- Wrist body of a palletizing robot. It hangs on the upper arm's tip and carries the tool's drive. Datum: the pivot; x forward, y to the far side, z up.
- Arm tip: 132 mm wide, swinging between -20 and 120 degrees below level.
- Pivot pin parts: shanks 50 mm, heads 72 mm, seats at y = ±106.
- A levelling rod's pin sits at x 356, z 299, on a face at y = -110 looking outward: spigot 40 × 12 mm, M16 screw.
- Drive from below, centred at x 260: seat at z = -132, 226 mm in diameter, spigot 184 × 4 mm, twelve M8 on 206 mm. Its motor stands up through the seat: flange 130 mm square, top at z = 80.
- A hose bracket needs two M8 threads on the near side, at x 305, z 130 and x 318, z 205.
- A cable clamp stands on an M8 stud inside the near side, at x 262, z 118. The gauge that sets the drive's zero needs a reamed hole on the far side, 8 mm in diameter and 15 mm deep, at x 260, z -110.
- Loads at rest: 1.0 kN m about the pivot; rod 6.3 kN. 500 a year.

The pivot wants a fork, the drive wants a round seat and the rod wants a lever high above both. One ductile iron sand casting joins them; only seats and holes are machined.

Two cheeks stand 72 mm from the middle, 6 mm clear of the arm's tip, and are 37 mm thick. The far one ends at the drive. The near one runs on up to the rod's pin, since the rod pulls on that side only. A shallow panel lightens it outside.

Across the foot of both cheeks a drum, 248 mm in diameter with flats at the sides, forms the drive's seat. Its floor is 44 mm thick, which gives the M8 threads 20 mm and ties the cheeks together. A core leaves a pocket through it, 6 mm wider than the motor's flange on each side, so the motor goes in from below with its drive. The space above is open, so the motor's plugs stay within reach. The walls have draft toward both sides of the middle plane.

The part in CadQuery (millimetres):

```python
"""Tilt housing."""

import math

import cadquery as cq


class Cut:
    """A machined feature. The tool comes from side and works from top to floor along that axis;
    at holds the places in the other two coordinates."""

    def __init__(self, name, kind, side, at, d, top, floor, lead=0):
        self.name = name
        self.kind = kind  # face, bore, drill, sink, ream, tap, tap through
        self.side = side
        self.at = at
        self.d = d
        self.top = top
        self.floor = floor
        self.lead = lead  # lead-in chamfer


def polar(radius, angle, centre=(0, 0)):
    return (centre[0] + radius * math.cos(math.radians(angle)), centre[1] + radius * math.sin(math.radians(angle)))


def circle_of(count, d, start=0, centre=(0, 0)):
    return [polar(d / 2, start + 360 * k / count, centre) for k in range(count)]


def grid(us, vs):
    return [(u, v) for u in us for v in vs]


SIDES = (1, -1)  # the far side; the near side
FLANKS = list(zip(SIDES, ("+Y", "-Y")))
PITCH = {3: 0.5, 4: 0.7, 5: 0.8, 6: 1, 8: 1.25, 10: 1.5, 12: 1.75, 16: 2, 20: 2.5, 24: 3}
DRAFT = 1.2
STOCK = 4  # machining stock on castings
FIXTURE_HOLE = 6.8  # a casting is screwed down through these to be milled
LEAD = 0.8
HOMING_D, HOMING_DEPTH = 8, 15  # at the zero of each axis a gauge pin enters a reamed hole in both its links
WRIST_OUT = 260
FRONT_LEVER = polar(465, 40)
CLAMP_REACH = 43
TILT_NEAR = [(0, 0, 47), (175, -70, 50), (280, -65, 55), (*FRONT_LEVER, 44), (120, 75, -48)]
TILT_FAR = [(0, 0, 47), (175, -70, 50), (280, -65, 55)]
TILT_IN, TILT_OUT = 72, 110
TILT_DRUM_R, TILT_DRUM = 124, (-132, -88)
TILT_ROOM = [(-110, -150, 20), (90, -150, 20), (135, TILT_DRUM[1], 20), (470, TILT_DRUM[1], 20), (470, 410, 20), (-110, 410, 20)]
DRUM_HOLES = grid((WRIST_OUT - 81, WRIST_OUT + 81), (-18, 0, 18))
MOTOR_WAY_ROOM, MOTOR_WAY_R = 6, 22  # round the wrist motor's flange in its cored pocket, whose corners leave it 5
TILT_HOLES = [(75, -25), (290, -45)]
TILT_PANEL = [(160, -72, 16), (308, -72, 30), (345, 182, 20), (268, 186, 20), (168, 0, 40)]
BRACKET_SCREWS = [(305, 130), (318, 205)]
WRIST_CLAMP = (262, CLAMP_REACH - TILT_IN, 118)
WRIST_CASE_SCREWS = circle_of(12, 206, 15, (WRIST_OUT, 0))
WRIST_PILOT_D = 184
WRIST_PILOT = 4
WRIST_MOTOR_FLANGE = 130
ROD_BEARING = (40, 62, 22)
PIVOT_SPIGOT = 14
EYE_R = 46
WRIST_SEAT = 106


def pivot_seat(name, side, at, face, depth, reach=STOCK + 1, kind="tap through"):
    """Face, pilot bore and thread for the pin of a rod's eye."""
    way = 1 if side[0] == "+" else -1
    floor = face - way * PIVOT_SPIGOT
    return [Cut(f"{name} face", "face", side, [at], 2 * EYE_R + 8, face + way * reach, face),
            Cut(f"{name} pilot", "bore", side, [at], ROD_BEARING[0], face, floor, LEAD),
            Cut(f"{name} thread", kind, side, [at], 16, floor, face - way * depth)]


def fork_seats(name, at, bore, head, seat, inner, outer):
    """In both prongs of a fork: a recess for the pin's head and the bore for its shank."""
    return [cut for way, side in FLANKS for cut in (
        Cut(f"{name} recess", "face", side, [at], head + 2, way * outer, way * seat),
        Cut(f"{name} bore", "bore", side, [at], bore, way * seat, way * (inner - 2), LEAD))]


TILT_CUTS = [
    *fork_seats("wrist pin", (0, 0), 50, 72, WRIST_SEAT, TILT_IN, TILT_OUT + 2),
    *pivot_seat("rod pin", "-Y", FRONT_LEVER, -TILT_OUT, TILT_OUT - TILT_IN, 20),
    Cut("bracket screws", "tap through", "-Y", BRACKET_SCREWS, 8, -TILT_OUT, -TILT_IN),
    Cut("clamp stud", "tap", "+Y", [WRIST_CLAMP[::2]], 8, -TILT_IN, -TILT_IN - 18),
    *[Cut("fixture holes", "drill", side, TILT_HOLES, FIXTURE_HOLE, way * TILT_OUT, way * (TILT_IN - 2)) for way, side in FLANKS],
    Cut("fixture recesses", "sink", "-Z", DRUM_HOLES, 16, TILT_DRUM[0] - 2 * STOCK, TILT_DRUM[0] + 14),
    Cut("fixture holes", "drill", "-Z", DRUM_HOLES, FIXTURE_HOLE, TILT_DRUM[0] + 14, TILT_DRUM[1] + 4),
    Cut("drive face", "face", "-Z", [(WRIST_OUT, 0)], 2 * TILT_DRUM_R + 6, TILT_DRUM[0] - 6, TILT_DRUM[0]),
    Cut("drive pilot", "bore", "-Z", [(WRIST_OUT, 0)], WRIST_PILOT_D, TILT_DRUM[0], TILT_DRUM[0] + WRIST_PILOT + 1, LEAD),
    Cut("drive screws", "tap", "-Z", WRIST_CASE_SCREWS, 8, TILT_DRUM[0], TILT_DRUM[0] + 20),
    Cut("homing hole", "ream", "+Y", [(WRIST_OUT, sum(TILT_DRUM) / 2)], HOMING_D, TILT_DRUM_R - 4, TILT_DRUM_R - 4 - HOMING_DEPTH),
]
FACING = {side: cq.Location((0, 0, 0), (1, 0, 0), angle) for side, angle in (("-Z", 180), ("+Y", -90), ("-Y", 90))}


def spot(side, at, level):
    """The place on a face that looks toward side, with its z pointing out of the face."""
    u, v = at
    point = (u, level, v) if side[1] == "Y" else (u, v, level)
    return cq.Location(point) * FACING[side]


def outline(corners):
    """A polygon from (u, v, corner radius)."""
    face = cq.Face.makeFromWires(cq.Wire.makePolygon([cq.Vector(u, v, 0) for u, v, _ in corners], close=True))
    for u, v, radius in corners:
        corner = min(face.Vertices(), key=lambda vertex: (vertex.Center() - cq.Vector(u, v, 0)).Length)
        face = face.fillet2D(radius, [corner])
    return face


def oblong(us, vs, radius):
    return outline([(us[0], vs[0], radius), (us[1], vs[0], radius), (us[1], vs[1], radius), (us[0], vs[1], radius)])


def belt(circles):
    """The outline that runs anticlockwise round circles (u, v, radius); a negative radius is a hollow."""
    spans = []
    for (u0, v0, r0), (u1, v1, r1) in zip(circles, circles[1:] + circles[:1]):
        angle = math.degrees(math.atan2(v1 - v0, u1 - u0) - math.acos((r0 - r1) / math.hypot(u1 - u0, v1 - v0)))
        spans.append((polar(r0, angle, (u0, v0)), polar(r1, angle, (u1, v1))))
    path = cq.Workplane("XY").moveTo(*spans[0][0])
    for (_, end), (following, _) in zip(spans, spans[1:] + spans[:1]):
        path = path.lineTo(*end).tangentArcPoint(following, relative=False)
    return cq.Face.makeFromWires(path.close().val())


def disc(radius, at=(0, 0)):
    return cq.Face.makeFromWires(cq.Wire.makeCircle(radius, cq.Vector(*at, 0), cq.Vector(0, 0, 1)))


def drafted(face, height, edge=0):
    """A face drawn up from the parting with draft, its top edge rounded."""
    block = cq.Workplane(obj=face).extrude(height, taper=DRAFT)
    return block.faces(">Z").edges().fillet(edge) if edge else block


def slab(face, near, far, edge=0, parting=0):
    """An outline in x and z, drawn with draft toward the near and the far side of its parting."""
    block = cq.Workplane("XY")
    if near:
        block = block.union(drafted(face, near, edge))
    if far:
        block = block.union(drafted(face, far, edge).mirror("XY"))
    return block.rotate((0, 0, 0), (1, 0, 0), 90).translate((0, parting, 0))


def cut_profile(cut):
    """What a round feature takes away, as (radius, z) under its top."""
    r, depth = cut.d / 2, abs(cut.top - cut.floor)
    floor = [(0, -depth - r * math.tan(math.radians(31)) * (cut.kind == "sink"))]
    if cut.kind in ("tap", "ream"):
        # the full diameter of the drill goes deeper than the thread or the reamed hole
        if cut.kind == "tap":
            core, deep = round(cut.d - PITCH[cut.d] + 0.001, 1) / 2, depth + 2 * PITCH[cut.d]
        else:
            core, deep = (cut.d - 0.3) / 2, depth + 1
        floor = [(0, -deep - core * math.tan(math.radians(20))), (core, -deep), (core, -depth)]
    mouth = [(r, -cut.lead), (r + cut.lead, 0)] if cut.lead else [(r, 0)]
    return [*floor, (r, -depth), *mouth, (0, 0)]


def machine(body, cuts):
    """Takes the listed features out of the body."""
    for cut in cuts:
        tool = cq.Workplane("XZ").polyline(cut_profile(cut)).close().revolve(360, (0, 0, 0), (0, 1, 0)).val()
        body = body.cut(cq.Compound.makeCompound([tool.moved(spot(cut.side, at, cut.top)) for at in cut.at]))
    return body


low, high = TILT_DRUM
drum = (
    cq.Workplane("XY", origin=(0, 0, low - 10))
    .circle(TILT_DRUM_R)
    .extrude(high - low + 14)
    .faces(">Z")
    .edges()
    .fillet(10)
    .intersect(slab(oblong((-140, 140), (low - 5.5, high + 3), 10), TILT_DRUM_R - 4, TILT_DRUM_R - 4))  # flats to rest on
    .translate((WRIST_OUT, 0, 0))
)
tilt_body = (
    slab(belt(TILT_NEAR), TILT_OUT - 1, 0, 10)
    .union(slab(belt(TILT_FAR), 0, TILT_OUT - 1, 10))
    .union(slab(disc(30, FRONT_LEVER), TILT_OUT + STOCK, 0))
    .cut(slab(outline(TILT_PANEL), 0, 8, 4, parting=-TILT_OUT - 1))
    .union(drum)
)

half = WRIST_MOTOR_FLANGE / 2 + MOTOR_WAY_ROOM
tilt_room = slab(outline(TILT_ROOM), TILT_IN, TILT_IN, 4).union(
    slab(oblong((WRIST_OUT - half, WRIST_OUT + half), (-220, 0), 36), half, half, MOTOR_WAY_R)  # the motor's way in
)

rest = (
    cq.Workplane("XZ", origin=(0, -TILT_OUT, 0))
    .center(FRONT_LEVER[0], FRONT_LEVER[1] + 49)
    .rect(70, 20)
    .extrude(-(TILT_OUT - TILT_IN + 2))
)

housing = machine(tilt_body.cut(tilt_room).cut(rest), TILT_CUTS)

result = housing
```
